- Clamps a wire of 1 to 25 mm² in a breaker terminal.
- Datum: screw axis, and the back face of a fixed copper tongue, 8 mm wide and 1.2 mm thick; x forward.
- An M5 screw turns in place, its tip on the tongue's front and its head's underside at x 15.2. Turning it draws this piece forward.
- Tightened to 2 N m, it pulls with about 2 kN.
- The wire lies behind the tongue. Fully open, 7.5 mm must be free there; closed, almost nothing.
- The piece slides in a pocket 12.3 mm wide and 8.7 mm high, which keeps it from turning.
- The wire comes through a mouth 8.4 mm wide, from x -7.5 to 0; the case wall on that side begins 6.6 mm from the screw axis. No wire may slip in behind the raised clamp.
- 800,000 a year.

The piece must surround the tongue, hold a thread and pull 2 kN. A folded loop of 1.5 mm steel does this without machining from solid.

It is 12 mm wide outside, 9 mm inside and 8.4 mm high. Its ends overlap in front of the tongue, and the M5 thread is tapped through both layers. That gives 3 mm of thread, and the screw locks the loop shut. The two sides carry 2 kN / (2 x 12.6 mm²) = 79 MPa. Bending is the harder case, so the cage is case-hardened; I estimate that it yields at about 2.5 kN, to be tested.

The floor travels 7.45 mm and stops 0.05 mm from the tongue. An apron 7 mm wide hangs from it and rises with it, shutting the mouth behind the clamp.

A progressive die folds the loop while it hangs by the apron, which is bent last. Zinc plating follows hardening. The cages are then baked at about 200 °C, within four hours of plating, to drive out the hydrogen; otherwise the hard steel can crack later under the screw's steady pull.

The model, in OpenSCAD:

```openscad
// Cage, drawn with x 0 on its floor's clamping face.
// Fully open, that face lies 7.5 mm behind the tongue's back face.
// The wire runs along z and comes in from +z.

$fn = 96;

SCREW_D = 5;
TONGUE_T = 1.2;
OPENING = 7.5;
CAGE_T = 1.5;
CAGE_W = 12;
CAGE_H = 8.4;
CAGE_R = 0.75;
APRON_W = 7;
APRON_L = 7.6;
CAGE_LAP = OPENING + TONGUE_T + 0.6 + CAGE_T / 2;
CAGE_HALF = (CAGE_W - CAGE_T) / 2;
CAGE_PATH = [[CAGE_LAP, -4], [CAGE_LAP, CAGE_HALF], [-CAGE_T / 2, CAGE_HALF], [-CAGE_T / 2, -CAGE_HALF],
             [CAGE_LAP + CAGE_T + 0.05, -CAGE_HALF], [CAGE_LAP + CAGE_T + 0.05, 5]];
CAGE_TOP = CAGE_PATH[len(CAGE_PATH) - 1][0] + CAGE_T / 2;
APRON_AT = (CAGE_H + CAGE_T) / 2 + CAGE_R;
APRON_PATH = [[-CAGE_T / 2, 0], [-CAGE_T / 2, APRON_AT], [-APRON_L, APRON_AT]];
eps = 0.01;

function unit(v) = v / norm(v);
function right(v) = [v[1], -v[0]];

// One side of a strip, at a distance to the right of its centre line.
// The path turns left by 90 degrees at every corner.
function side(path, r, distance) =
    let (n = len(path), steps = $fn / 4)
    [
        path[0] + distance * right(unit(path[1] - path[0])),
        for (i = [1 : n - 2])
            let (
                u = unit(path[i - 1] - path[i]),
                v = unit(path[i + 1] - path[i]),
                centre = path[i] + r * (u + v)
            )
            for (k = [0 : steps])
                let (a = 90 * k / steps)
                centre - (r + distance) * (v * cos(a) + u * sin(a)),
        path[n - 1] + distance * right(unit(path[n - 1] - path[n - 2]))
    ];

// Strip bent along a centre line.
module strip(path, thickness, width, radius) {
    outer = side(path, radius + thickness / 2, thickness / 2);
    inner = side(path, radius + thickness / 2, -thickness / 2);
    linear_extrude(width, center = true)
        polygon(concat(outer, [for (i = [len(inner) - 1 : -1 : 0]) inner[i]]));
}

difference() {
    union() {
        strip(CAGE_PATH, CAGE_T, CAGE_H, CAGE_R);
        // the apron shuts the mouth behind the rising floor
        rotate([90, 0, 0])
            strip(APRON_PATH, CAGE_T, APRON_W, CAGE_R);
    }
    // tapped through both layers of the lap, which the screw so locks
    translate([CAGE_TOP + eps, 0, 0])
        rotate([0, -90, 0])
            cylinder(h = 3 * CAGE_T + eps, r = SCREW_D / 2);
}
```
